- Lower half of the clamp that holds four arms in a small racing quadcopter; the battery hangs beneath it.
- Datum: craft centre, x across, y along.
- M3 countersunk screws (6 mm heads, 1.7 mm high) enter from below at (±12.5, ±26.5) for the arms and at (0, ±24).
- Two upright keys, 10 x 2 mm in section, stand in it at y = ±15.3, long side along x. They locate the arms and may have only a few hundredths of play in y.
- Board screws with 5.5 mm heads must pass through from below at (±10, ±10).
- A 12 mm strap crosses its top at y = 0 and runs down both sides round a 35 mm wide, 185 g pack. A 2 mm rubber pad lies between pack and plate.
- Each arm brings 15 N upward, 75 mm from its screw.
- Crash part: cheap to replace. 300 a year.

The plate is a cheap flat wear part, so it is routed from 2 mm sheet, about 35 x 64 mm. The sheet is woven carbon-fibre epoxy, for strength (see below); so small a piece of it is still cheap.

The six countersinks are 5.8 mm wide and 1.3 mm deep, which leaves 0.7 mm of straight hole under each head. The heads then stand 0.3 mm proud, well within the 2 mm pad. Holes of 6 mm let the board screws' heads through.

The key slots are 10.2 x 2.06 mm: 0.1 mm of play at each end, where nothing bears, and 0.03 mm at each face, where the arms do. Their corners are relieved at 0.6 mm radius so that a square tab seats fully. The keys are cut from 2 mm sheet, which can be 0.1 mm or more over or under. Left so, they would jam or rattle. I ask their designer to have them sanded to between 1.97 and 2.00 mm, from a sheet on the thick side, which leaves 0.03 to 0.045 mm at each face.

The sides draw in to a waist of about 26 mm, with small steps that keep the strap from creeping fore and aft.

Strength decides the material. The arm roots press down on this plate, and in phenolic laminate I estimate its lasting limit at 14 to 19 N a motor, against 15 N. The low end falls 1 N short and the high end leaves little in hand. The plate is therefore of 2 mm woven carbon-fibre epoxy, which is at least three times as strong in bending and lifts the estimate past 40 N. It needs a load test before full throttle. Carbon is routed wet or with dust extraction, and its edges are sanded smooth where the strap runs, or they would fray it.

The part in CadQuery (millimetres):

```python
"""Bottom plate."""

from math import sqrt
import cadquery as cq

POST_X, POST_Y = 12.5, 26.5
STACK = 10  # half of the 20 x 20 board pattern
CORNERS = [(1, -1), (-1, -1), (-1, 1), (1, 1)]
PLATE_T = 2  # woven carbon-fibre epoxy
M3_CLEAR = 3.2
CSK_D = 5.8
ACCESS_D = 6  # lets the stack screws' heads through the bottom plate
LOCK_SCREW_Y, LOCK_Y = 24, 15.3
LOCK_TAB = 10
LOCK_PLAY = 0.1
DOGBONE_R = 0.6
ROOT_PLAY = 0.03  # at each face of a key sanded to 2.00 at most
BOTTOM_END = [(0, 33, 10), (6.5, 29.8, 3), (13, 32.2, 4.5), (18, 29, 4.5), (16, 21.5, 20), (15, 8.3, 2), (13.9, 6.6, 2)]
BOTTOM_EDGE = [*[(x, -y, r) for x, y, r in BOTTOM_END], (12.6, 0, 25), *BOTTOM_END[::-1]]
POSTS = [(sx * POST_X, sy * POST_Y) for sx, sy in CORNERS]
STACK_HOLES = [(sx * STACK, sy * STACK) for sx, sy in CORNERS]
LOCK_SCREWS = [(0, -LOCK_SCREW_Y), (0, LOCK_SCREW_Y)]


def outline(corners):
    """A closed wire from its corners (x, y, radius)."""
    points = [cq.Vector(x, y) for x, y, _ in corners]
    wire = cq.Workplane("XY")
    for i, (_, _, r) in enumerate(corners):
        p = points[i]
        u = (points[i - 1] - p).normalized()
        v = (points[(i + 1) % len(points)] - p).normalized()
        cos_half = sqrt((1 + u.dot(v)) / 2)
        sin_half = sqrt((1 - u.dot(v)) / 2)
        setback = r * cos_half / sin_half
        start, end = p + u * setback, p + v * setback
        middle = p + (u + v).normalized() * (r / sin_half - r)
        wire = wire.lineTo(start.x, start.y) if i else wire.moveTo(start.x, start.y)
        wire = wire.threePointArc((middle.x, middle.y), (end.x, end.y))
    return wire.close()


def symmetric(half):
    return outline([*half, *[(-x, y, r) for x, y, r in reversed(half) if x]])


def lock_slot():
    """Dog-boned slot for the tab of a lock."""
    w, t, back = LOCK_TAB + 2 * LOCK_PLAY, PLATE_T + 2 * ROOT_PLAY, DOGBONE_R * sqrt(2)
    bones = (
        cq.Workplane("XY")
        .rarray(w - back + 0.1, t - back + 0.1, 2, 2)
        .circle(DOGBONE_R)
        .extrude(PLATE_T)
    )
    return cq.Workplane("XY").rect(w, t).extrude(PLATE_T).union(bones)


plate = (
    symmetric(BOTTOM_EDGE)
    .extrude(PLATE_T)
    .cut(lock_slot().translate((0, -LOCK_Y, 0)))
    .cut(lock_slot().translate((0, LOCK_Y, 0)))
    .faces("<Z")
    .workplane(origin=(0, 0, 0))
    .pushPoints(STACK_HOLES)
    .hole(ACCESS_D)
    .faces("<Z")
    .workplane(origin=(0, 0, 0))
    .pushPoints(POSTS + LOCK_SCREWS)
    .cskHole(M3_CLEAR, CSK_D, 90)
)

result = plate
```
